Gear teeth and pivots in our pressure gauge have play, which would show at the pointer. I want a light spring on the pointer shaft that always turns it toward zero, with about 0.07 N·mm at zero.

Seen from the front, with the shaft at (0, 0), x right and y up:

- **Inner end:** a collet on the shaft, 5 mm across, with a 0.6 mm radial hole on its left side at zero. The shaft is 3 mm thick.
- **Outer end:** a fixed pillar, 4 mm across, centred at (-6, 10).
- **Travel:** the shaft turns about 320 degrees clockwise from zero. During assembly it may also fall 96 degrees the other way, and the spring must still push.
- **Room:** 17 mm round the shaft, but for the pillar. The collet hole is 1.35 mm in front of the sector and 1.05 mm behind the front plate.

It may lie in glycerine and sees -60 to +60 °C. One per gauge, 60,000 a year.

The torque should be small and change slowly over most of a turn, which calls for a long, thin ribbon. I use phosphor bronze, 0.1 x 0.5 mm, in a flat spiral of six turns. With its straight tail the active length is about 217 mm.

The ribbon is coiled and heat set half a turn tighter than it sits at zero. That gives EIθ/L = 110,000 x 0.0000417 x 3.14 / 217 = 0.07 N·mm. If the shaft falls back 96 degrees, 84 degrees of wind remain.

Clockwise travel opens the coils. After 320 degrees the wind is 500 degrees, or 8.7 rad, and the stress Etθ/2L is 110,000 x 0.1 x 8.7 / 434 = 220 MPa, which spring-hard bronze carries. The spiral also swells: 320 degrees, or 5.6 rad, take 5.6 / 217 = 0.026 per mm off its curvature, so the outermost half turn grows from 7.7 to about 9.6 mm radius. As the pillar holds its end, it bulges a millimetre or two further on the side away from the pillar, well within the 17 mm of room.

At zero the turns are 0.8 mm apart, which leaves 0.7 mm between them; touching coils would add friction. The inner end is a short radial hook, and its 0.5 mm height enters the 0.6 mm hole. The outer end curls a quarter turn round the pillar. Both are soldered.

CAD program (FreeCAD, mm):

```python
"""Hairspring."""

import math

import FreeCAD as App
import Part
from FreeCAD import Vector

PILLAR_D = 4
HAIR_T, HAIR_H, HAIR_R, HAIR_STEP, HALF_TURNS, HAIR_TAIL = 0.1, 0.5, 3.3, 0.4, 12, 10
HOOK_L, HOOK_R, WRAP_R = 1.3, 0.3, PILLAR_D / 2 + HAIR_T
HOOK_X = HOOK_L + HOOK_R - HAIR_R
HAIR_RADII = [HAIR_R + HAIR_STEP * k for k in range(HALF_TURNS)]
HAIR_END = Vector(-HAIR_R - HAIR_STEP * HALF_TURNS, HAIR_TAIL, 0)


def arc(x, y, r, start, end):
    """Arc about (x, y) between two angles in degrees."""
    angles = [math.radians(a) for a in (start, (start + end) / 2, end)]
    points = [Vector(x + r * math.cos(a), y + r * math.sin(a), 0) for a in angles]
    return Part.Arc(*points).toShape()


def side(d):
    """Edges of one side of the hair, d outwards from its centre line."""
    edges = [
        Part.makeLine(Vector(HOOK_X, -d, 0), Vector(HOOK_X - HOOK_L, -d, 0)),
        arc(HOOK_X - HOOK_L, HOOK_R, HOOK_R + d, 270, 180),
    ]
    for k, r in enumerate(HAIR_RADII):
        if k % 2 == 0:
            edges.append(arc(0, HOOK_R, r + d, 180, 0))
        else:
            edges.append(arc(-HAIR_STEP, HOOK_R, r + d, 0, -180))
    x = HAIR_END.x - d
    edges.append(Part.makeLine(Vector(x, HOOK_R, 0), Vector(x, HAIR_TAIL, 0)))
    edges.append(arc(HAIR_END.x + WRAP_R, HAIR_TAIL, WRAP_R + d, 180, 90))
    return edges


outer = side(HAIR_T / 2)
inner = side(-HAIR_T / 2)

# Straight ends of the hair, at the hook and at the pillar
hook_end = Part.makeLine(Vector(HOOK_X, -HAIR_T / 2, 0), Vector(HOOK_X, HAIR_T / 2, 0))
wrap_end = Part.makeLine(
    HAIR_END + Vector(WRAP_R, WRAP_R + HAIR_T / 2, 0),
    HAIR_END + Vector(WRAP_R, WRAP_R - HAIR_T / 2, 0),
)

profile = Part.Face(Part.Wire(outer + [wrap_end] + inner[::-1] + [hook_end]))
profile.translate(Vector(0, 0, -HAIR_H / 2))
spring = profile.extrude(Vector(0, 0, HAIR_H))

result = spring
Part.show(result)
```
